This part closes the lower end of a height-adjustable foot carriage on a standing therapy table. Everything the patient stands on hangs from it.

- Datum: the midpoint between two parallel 25 mm guide rods, 468 mm apart, that end on its top face. Each sits in a 38 mm cup and is tapped M20. The rods' spacing may be slightly out.
- A 15 mm thick upright fin stands on the centre line, from 20 mm behind the rod line to 150 mm in front. It carries both pedals.
- Worst load: 1,325 N downward, 145 mm to one side and 354 mm in front of the rod line, entering through the fin.
- A safety bumper covers the underside. Its six M5 screws lie at ±180 and ±60 mm, 16 mm in front of the rod line, and at ±35 mm, 114 mm in front.
- Room: 340 mm either side.
- 150 a year.

The load bends the bar between the rods and also twists it, because the patient stands in front of them. Each half takes 1,325 × 0.354 / 2 = 235 N m of twist. In 80 × 15 mm plate that turns the fin by about 0.5°; 10 mm plate would turn it 1.6°. Beside the tongue, bending and twist together come to about 95 MPa, comfortable for S355.

The outline is laser cut from flat plate. A tongue 120 mm wide runs forward under the fin, so that nearly all of the fin's root is welded to the bar when the load pulls it sideways. A 20 mm radius eases each inner corner.

The rod holes are 22 mm for M20 bolts, which lets the rods find their own spacing before tightening. The ends reach 24 mm past the rod axes and so cover the 38 mm cups. Six tapped M5 holes take the bumper. The program draws all edges sharp; those that hands meet must be broken by 0.3 mm after cutting, by chamfer mill or tumbler.

CAD program (build123d, mm):

```python
"""Foot bar.

x runs to the patient's left, y (n in the names below) forward, and z down. The midpoint between the rods,
on the top face, is at (0, 66, -7.5).
"""

from build123d import *

CHEEK_X = 200
CHEEK_T = 8
CHEEK_FACE = CHEEK_X + CHEEK_T
ROD_N = 66
BLOCK_H = 26
ROD_X = CHEEK_FACE + BLOCK_H
FOOT_BAR_T, FOOT_BAR_N = 15, (42, 122)
FOOT_BOLT_HOLE = 22
TONGUE_X, TONGUE_N = 60, 214  # the foot bar's tongue braces the fin
EDGE_SCREWS = [(180, 82), (60, 82), (35, 180)]
Z = Vector(0, 0, 1)
SIDES = (-1, 1)  # the patient's right, then left


def outline(*corners):
    """A polygon of (x, y) corners; (x, y, r) is a rounded one."""
    with BuildSketch() as shape:
        Polygon(*[c[:2] for c in corners], align=None)
        for x, y, r in (c for c in corners if len(c) == 3):
            fillet(shape.vertices().sort_by_distance((x, y, 0))[0], r)
    return shape.sketch


def both_sides(*corners):
    """The outline of these corners and their mirror images in the y axis."""
    return outline(*corners, *[(-c[0], *c[1:]) for c in reversed(corners)])


def plate(shape, thickness):
    with BuildPart() as part:
        extrude(shape, amount=thickness / 2, dir=Z, both=True)
    return part.part


def foot_bar_outline(proud=0):
    """In x and n."""
    (rear, front), end = FOOT_BAR_N, ROD_X + 24 + proud
    return both_sides((end, rear - proud, 12 + proud), (end, front, 12), (TONGUE_X, front, 20), (TONGUE_X, TONGUE_N, 12))


FOOT_BOLTS, EDGE_HOLES = [(s * ROD_X, ROD_N) for s in SIDES], [(s * x, n) for s in SIDES for x, n in EDGE_SCREWS]

with BuildPart() as bar:
    add(plate(foot_bar_outline(), FOOT_BAR_T))
    with Locations(*FOOT_BOLTS):
        Hole(FOOT_BOLT_HOLE / 2)
    with Locations(*EDGE_HOLES):
        Hole(2.5)  # safety edge, M5

result = bar.part
```
